The sealed lower housing of a 25 kg robotic mower carries its running gear outdoors, 1,000 a year. From the ground under the drive axle (x left, y rearward, z up) it meets: a sealed cover, 274 wide, y −463 to 90, at z 212; drive units at x ±150, z 140, each on four M5 at 88 PCD, with gearboxes 62 across that reach inward; caster bushes 18 across at (±110, −505), z 122 to 193; a lift frame below z 186 at x ±32, y −432/−345/−240; a board tray at z 204, x ±78, y −400/−262/−150; rubber mounts at (±171, −405, 208) and (±180, 68, 262); bump sensors at (0, −512) and (0, 126); lift sensors that cap the caster sockets at z 211, each on two screws 44 apart; 16 mm shell posts at (±178, −450) and (±100, 126), moving 8 mm; and the battery well's drain at (0, 36), z 178. Five sealed sockets and an M12 vent leave through it, and a caster may be knocked rearward with 245 N at z 50.

One moulding replaces a frame and a box, and 1,000 a year pays for its mould. PP-GF30 shrugs off water, and the glass adds stiffness to 3 mm walls.

The floor follows its neighbours. It lies at z 186 over the lift frame and drops to a sump at z 100 behind y −60, because the gearboxes reach down to z 109. Ribs standing 12 mm above the front floor stiffen it.

A knock of 245 N acts 136 mm below that floor: 33 N·m. A gusset, 4 mm thick at its top and drafted to 1.9 at its foot, therefore runs from each caster socket's foot back to the floor, 135 mm behind the stem.

Shelves outside the rim carry mounts, sensors and the collars for the shell's posts. A pipe through the sump takes the well's water to the ground without opening the sealed room. The rim has a groove 5 wide and 2.7 deep for a sponge cord.

The core draws upward, and two slides form the gearbox seats. The bush bores are cored undersize and reamed, since draft would leave them tapered. The socket hole in the rear wall lies across the draw of core and slides, so it is drilled.

The model, in build123d:

```python
"""Tub."""

import math
from build123d import *

WALL = 3  # moulded walls
DRAFT = 1.5
PILOT = 3.3  # cored holes for 4.2 thread-forming screws
SMALL_PILOT = 2.3  # and for 2.9
SIDES = (1, -1)  # left, right
BUMP = 8
KEEPERS = [(178, -450), (100, 126)]
KEEPER_D = 16
KEEPER_LIFT = 4
COLLAR_DEEP = 13
FRONT_MOUNT, REAR_MOUNT = (171, -405), (180, 68)
FRONT_MOUNT_Z = 208
REAR_MOUNT_Z = 262
MOUNT_D = 20
BUMP_SENSORS = [(0, -512), (0, 126)]
SEAM = 212  # joint between tub and cover
CORE_HALF = 137
CORE_FRONT = -463
CORE_REAR = 90
CORE_FRONT_CORNER, CORE_REAR_CORNER = (19, 27), (32, 44)  # bevels of the plan, across and along
AXLE_Z = WHEEL_R = 140
FLOOR_Z, SUMP_Z, SUMP_FRONT, TUB_DRAFT = 186, 100, -60, 1
SHELF_Z = FRONT_MOUNT_Z
FLANGE_OUT = 18
GROOVE = (5, 2.7)
COVER_SCREWS = [(s * x, y) for x, y in [*((CORE_HALF + 12, y) for y in (-430, -335, -244, -152, -55, 52)), (58, CORE_FRONT - 12), (58, CORE_REAR + 12)] for s in SIDES]
FRAME_SCREWS = [(s * 32, y) for y in (-432, -345, -240) for s in SIDES]
TRAY_SCREWS = [(s * 78, y) for y in (-400, -262, -150) for s in SIDES]
POWER_PLUG, SIGNAL_PLUG = (20, 36, 36), (16, 30, 30)  # sealed connectors: the socket's thread, the height of the plug's elbow, the reach of its arm
CUTTER_PORTS, SIGNAL_PORTS = [(116, -340), (-116, -150)], [(0, -80), (70, -438)]  # left and right cutter; lift, front sensors
REAR_PORT_Z, PORT_PLAY = 160, 0.25  # rear bump sensor
LEAD_WINDOWS, LEAD_WINDOW_D = [(70, -514), (52, 124)], 20  # the sensors' plugs pass through the shelves here
VENT, TUB_GATE = (60, -80), SIGNAL_PORTS[0]  # the sprue is drilled out with this hole
FLOOR_RIBS_X, FLOOR_RIBS_Y = (-48, 48), (-372, -295, -205, -112)
DRIVE_X = 150
GASKET_GAP = 1.2
GEARBOX_D = 62
DRIVE_PCD = 88
CASTER_X = 110
CASTER_Y = -505
STEM_BUSH = (18, 12, 24)
SOCKET, SOCKET_TOP, SOCKET_ROOM = (122, 193), 211, 26  # ends of the bushes' bore; rim and width of the room under the lift sensor
GUSSET_T, GUSSET_DRAFT, GUSSET_EDGE = 4, 0.7, [(14, 123), (72, 166), (135, 187)]  # from each socket's foot back to the floor; its edge, behind the stem and over the ground
LIFT_SENSOR_EAR = 22
BUMP_SENSOR_EAR = 17
WELL_DRAIN, STANDPIPE_TOP = (0, 36), 178  # the well drains through a pipe of the tub to the ground
TRAY_Z = 204


def lean(height, angle=DRAFT):
    return height * math.tan(math.radians(angle))


def mirrored(points):
    """Each point on the left and on the right."""
    return [(s * x, *rest) for x, *rest in points for s in SIDES]


def outline(corners, plane=Plane.XY, inset=0):
    """A closed wire through anticlockwise or clockwise corners (u, v, radius), moved inward by inset."""
    points = [Vector(c[0], c[1]) for c in corners]
    turn = math.copysign(1, sum(a.cross(b).Z for a, b in zip(points, points[1:] + points[:1])))
    marks = []
    for k, corner in enumerate(corners):
        a, b = (points[k] - points[k - 1]).normalized(), (points[(k + 1) % len(points)] - points[k]).normalized()
        bend = math.atan2(a.cross(b).Z, a.dot(b))
        halfway = Vector(-(a + b).Y, (a + b).X).normalized()
        tip = points[k] + halfway * (turn * inset / math.cos(bend / 2))
        radius = max(corner[2] - inset * turn * math.copysign(1, bend), 0.6) if len(corner) > 2 and corner[2] else 0
        run = radius * abs(math.tan(bend / 2))
        marks.append((tip - a * run, tip + halfway * math.copysign(radius / math.cos(bend / 2) - radius, bend), tip + b * run))
    edges = []
    for (start, middle, end), (onward, *_) in zip(marks, marks[1:] + marks[:1]):
        if (end - start).length > 1e-6:
            edges.append(Edge.make_three_point_arc(start, middle, end))
        if (onward - end).length > 1e-6:
            edges.append(Edge.make_line(end, onward))
    return plane * Wire(edges)


def oblong(u0, u1, v0, v1, radius=0):
    return [(u0, v0, radius), (u1, v0, radius), (u1, v1, radius), (u0, v1, radius)]


def stack(corners, levels, plane=Plane.XY):
    """A solid ruled through one outline at several (height, inset)."""
    return Solid.make_loft([outline(corners, plane.offset(height), inset) for height, inset in levels], ruled=True)


def drafted(corners, start, end, plane=Plane.XY, inset=0, angle=DRAFT):
    """The outline drawn from start to end, narrowing by the draft."""
    return stack(corners, [(start, inset), (end, inset + lean(abs(end - start), angle))], plane)


def prism(corners, start, end, plane=Plane.XY, inset=0):
    return Solid.extrude(Face(outline(corners, plane.offset(start), inset)), plane.z_dir * (end - start))


def turned(profile, at=(0, 0), plane=Plane.XY):
    """A solid of revolution from (radius, height) corners, with an edge radius where a third number is given."""
    return plane * Pos(*at) * Solid.revolve(Face(outline(profile, Plane.XZ)), 360, Axis.Z)


def post(d, start, end, at=(0, 0), plane=Plane.XY, angle=1):
    """A boss or a cored hole: d across at start, narrowing toward end."""
    return turned([(0, start), (d / 2, start), (d / 2 - lean(abs(end - start), angle), end), (0, end)], at, plane)


def rod(d, start, end, at=(0, 0), plane=Plane.XY):
    return post(d, start, end, at, plane, 0)


def pilot(mouth, floor, at, d=PILOT):
    """The cored hole of a thread-forming screw."""
    return post(d + 0.1, mouth, floor, at, angle=0.5)


def circle_of(pcd, count=4, start=45):
    return [(pcd / 2 * math.cos(math.radians(start + 360 * k / count)), pcd / 2 * math.sin(math.radians(start + 360 * k / count))) for k in range(count)]


def facing(at, way):
    """A place whose z points that way."""
    return Location(Plane(at, z_dir=way))


ACROSS = Plane.YZ  # outlines in y and z, heights along x
KEEPER_FOOT = SHELF_Z - COLLAR_DEEP - KEEPER_LIFT


def core_plan():
    (fx, fy), (rx, ry) = CORE_FRONT_CORNER, CORE_REAR_CORNER
    left = [(CORE_HALF - fx, CORE_FRONT), (CORE_HALF, CORE_FRONT + fy), (CORE_HALF, CORE_REAR - ry), (CORE_HALF - rx, CORE_REAR)]
    return [(x, y, 12) for x, y in left + [(-x, y) for x, y in left[::-1]]]


def tub_body(inset=0):
    """The tub's outer form or its room: shallow over the deck, with a sump for the drives and the battery."""
    with BuildPart() as body:
        add(stack(core_plan(), [(z, inset + lean(SHELF_Z - z, TUB_DRAFT)) for z in (SUMP_Z + inset, SEAM + inset)]))
        add(prism([(-600, 50), (SUMP_FRONT + lean(FLOOR_Z - 50), 50), (SUMP_FRONT, FLOOR_Z, 5), (-600, FLOOR_Z)], -200, 200, ACROSS, -inset), mode=Mode.SUBTRACT)
    return body.part


COLLAR_BORE = KEEPER_D + 2 * (BUMP + lean(SHELF_Z - KEEPER_FOOT, 0.52))


def shelves():
    """Outline and depth of what stands out from the tub's rim: the caster shelf, the rear shelf and the four ears of the mounts."""
    (fx, fy), (rx, ry), ((kx, ky), (tx, ty)), r = FRONT_MOUNT, REAR_MOUNT, KEEPERS, 19.5
    front = [(120, ky - r), (kx + r, ky - r, r), (kx + r, ky + 8, r), (fx + 14, fy + 14, 10), (120, fy + 58)]
    rear = [(120, ry - 26), (rx + 17, ry - 17, 12), (rx + 17, ry + 17, 14), (85, ry + 17)]
    ears = [([(s * x, *rest) for x, *rest in ear], deep) for ear, deep in ((front, COLLAR_DEEP), (rear, 30)) for s in SIDES]
    nose = [(-CASTER_X - 32, CASTER_Y - 23, 20), (CASTER_X + 32, CASTER_Y - 23, 20), (CASTER_X + 32, -430), (-CASTER_X - 32, -430)]
    tail = [(-tx - r, CORE_REAR - 10), (tx + r, CORE_REAR - 10), (tx + r, ty + r, r), (-tx - r, ty + r, r)]
    return [(nose, 20), (tail, COLLAR_DEEP), *ears]


def drive_seats(holes=False):
    """On each side of the sump a ring for the gearbox and four bosses for inserts, or their holes."""
    face, root, parts = DRIVE_X - GASKET_GAP, CORE_HALF - 3, []
    for s in SIDES:
        spots = [(y, AXLE_Z + z) for y, z in circle_of(DRIVE_PCD)]
        if holes:
            parts += [post(GEARBOX_D + 1, s * face, s * (root - 6), (0, AXLE_Z), ACROSS, 0.6), *(post(6, s * face, s * (face - 11), at, ACROSS, 0.3) for at in spots)]
        else:
            parts += [post(GEARBOX_D + 8.5, s * root, s * face, (0, AXLE_Z), ACROSS), *(post(12.5, s * root, s * face, at, ACROSS) for at in spots)]
            parts += [Pos(0, 0, AXLE_Z) * Rot(a, 0, 0) * drafted(oblong(GEARBOX_D / 2 + 2, DRIVE_PCD / 2 - 4, -1.3, 1.3), s * root, s * face, ACROSS, angle=1) for a in (45, 135, 225, 315)]
    return parts


REAR_PORT = facing((0, CORE_REAR - lean(SHELF_Z - REAR_PORT_Z, TUB_DRAFT), REAR_PORT_Z), (0, 1, -lean(1, TUB_DRAFT)))
CASTER_SPOTS = mirrored([(CASTER_X, CASTER_Y)])
BUMP_SCREWS = [(x + s * BUMP_SENSOR_EAR, y) for x, y in BUMP_SENSORS for s in SIDES]
LIFT_SENSOR_SCREWS = [(x + s * LIFT_SENSOR_EAR, y) for x, y in CASTER_SPOTS for s in SIDES]


def socket_gusset():
    (_, foot), (reach, _) = GUSSET_EDGE[0], GUSSET_EDGE[-1]
    web = prism([(0, foot), *GUSSET_EDGE, (reach, SHELF_Z - 1), (0, SHELF_Z - 1)], -GUSSET_T, GUSSET_T, ACROSS)
    return web & drafted(oblong(-GUSSET_T / 2, GUSSET_T / 2, -10, reach + 10), SHELF_Z, SOCKET[0], angle=GUSSET_DRAFT)


machined = True

(low, high), seat, room = SOCKET, STEM_BUSH[0] / 2, SOCKET_ROOM / 2
with BuildPart() as tub:
    add(tub_body())
    add([stack(core_plan(), [(SHELF_Z, -FLANGE_OUT), (SHELF_Z - WALL + 0.3, 0.1 - FLANGE_OUT), (SHELF_Z - WALL, 1)]), drafted(core_plan(), SHELF_Z - 1, SEAM, inset=-GROOVE[0] - 2.2)])
    for corners, deep in shelves():
        add(drafted(corners, SHELF_Z, SHELF_Z - deep, angle=1) - drafted(corners, SHELF_Z - WALL, SHELF_Z - deep - 1, inset=2.8, angle=-1))
    add([turned([(0, SEAM - 13), (4.4, SEAM - 13), (4.6, SHELF_Z - 1), (4.4, SEAM), (0, SEAM)], at) for at in COVER_SCREWS])
    add([post(MOUNT_D + 4, SHELF_Z - 1, REAR_MOUNT_Z, at) for at in mirrored([REAR_MOUNT])])
    add([post(COLLAR_BORE + 6, SHELF_Z - 1, SHELF_Z - COLLAR_DEEP, at) for at in mirrored(KEEPERS)])
    socket = [(0, low), (seat + 3.5, low), (seat + 4.2, high - 6), (room + 2.8, high - 3), (room + 3.1, SHELF_Z), (room + 3, SOCKET_TOP), (0, SOCKET_TOP)]
    add([turned(socket, at) for at in CASTER_SPOTS])
    add([Pos(*at) * socket_gusset() for at in CASTER_SPOTS])
    add(drafted(oblong(-CASTER_X, CASTER_X, CASTER_Y + 6, CASTER_Y + 9), SHELF_Z - 1, 165, angle=0.55))
    add([post(6.4, SHELF_Z - 1, SHELF_Z - 10, at) for at in BUMP_SCREWS + LIFT_SENSOR_SCREWS])
    add([post(6.4, SHELF_Z - 1, SOCKET_TOP, at) for at in LIFT_SENSOR_SCREWS])
    add(drive_seats())
    add(tub_body(WALL), mode=Mode.SUBTRACT)
    add(post(14, STANDPIPE_TOP, SUMP_Z + 1, WELL_DRAIN, angle=-0.6))
    add([post(8, STANDPIPE_TOP, SUMP_Z, WELL_DRAIN, angle=-0.6), *(post(COLLAR_BORE, SHELF_Z, SHELF_Z - COLLAR_DEEP, at, angle=-0.6) for at in mirrored(KEEPERS))], mode=Mode.SUBTRACT)
    add([drafted(oblong(x - 1, x + 1, CORE_FRONT + 1.5, -100), FLOOR_Z + 1, FLOOR_Z + 15, angle=0.6) for x in FLOOR_RIBS_X])
    add([drafted(oblong(1.5 - CORE_HALF, CORE_HALF - 1.5, y - 1, y + 1), FLOOR_Z + 1, FLOOR_Z + 15, angle=0.6) for y in FLOOR_RIBS_Y])
    add([*(post(9, FLOOR_Z + 1, FLOOR_Z + 14, at) for at in FRAME_SCREWS), *(post(9, FLOOR_Z + 1, TRAY_Z, at) for at in TRAY_SCREWS)])
    add(drafted(core_plan(), SEAM - GROOVE[1], SEAM, inset=-GROOVE[0], angle=-1) - drafted(core_plan(), SEAM - GROOVE[1], SEAM, angle=1), mode=Mode.SUBTRACT)
    add(drive_seats(holes=True), mode=Mode.SUBTRACT)
    add([*(pilot(SEAM, SEAM - 11, at) for at in COVER_SCREWS), *(pilot(FLOOR_Z, FLOOR_Z + 11.5, at) for at in FRAME_SCREWS), *(pilot(TRAY_Z, FLOOR_Z + WALL, at) for at in TRAY_SCREWS)], mode=Mode.SUBTRACT)
    add([pilot(z, z - 8.5, at, SMALL_PILOT) for z, spots in ((SHELF_Z, BUMP_SCREWS), (SOCKET_TOP, LIFT_SENSOR_SCREWS)) for at in spots], mode=Mode.SUBTRACT)
    ports = [(12, VENT), *((POWER_PLUG[0], at) for at in CUTTER_PORTS), *((SIGNAL_PLUG[0], at) for at in SIGNAL_PORTS if machined or at != TUB_GATE)]
    add([*(rod(d + PORT_PLAY, FLOOR_Z, FLOOR_Z + WALL, at) for d, at in ports), *(rod(LEAD_WINDOW_D, SHELF_Z - WALL, SHELF_Z, at) for at in LEAD_WINDOWS)], mode=Mode.SUBTRACT)
    add([rod(6.6, SHELF_Z - WALL, SHELF_Z, at) for at in mirrored([FRONT_MOUNT])], mode=Mode.SUBTRACT)
    add([turned([(0, SHELF_Z - 4), (9, SHELF_Z - 4), (8, REAR_MOUNT_Z - WALL), (3.3, REAR_MOUNT_Z - WALL), (3.3, REAR_MOUNT_Z), (0, REAR_MOUNT_Z)], at) for at in mirrored([REAR_MOUNT])], mode=Mode.SUBTRACT)
    cored = [(0, low), (seat - 1.1, low), (seat - 0.4, high), (room, high), (room + 0.2, SOCKET_TOP), (0, SOCKET_TOP)]
    add([turned(cored, at) for at in CASTER_SPOTS], mode=Mode.SUBTRACT)
    if machined:
        add([REAR_PORT * rod(SIGNAL_PLUG[0] + PORT_PLAY, -WALL - 1, 1), *(rod(2 * seat, low, high, at) for at in CASTER_SPOTS)], mode=Mode.SUBTRACT)

result = tub.part
```
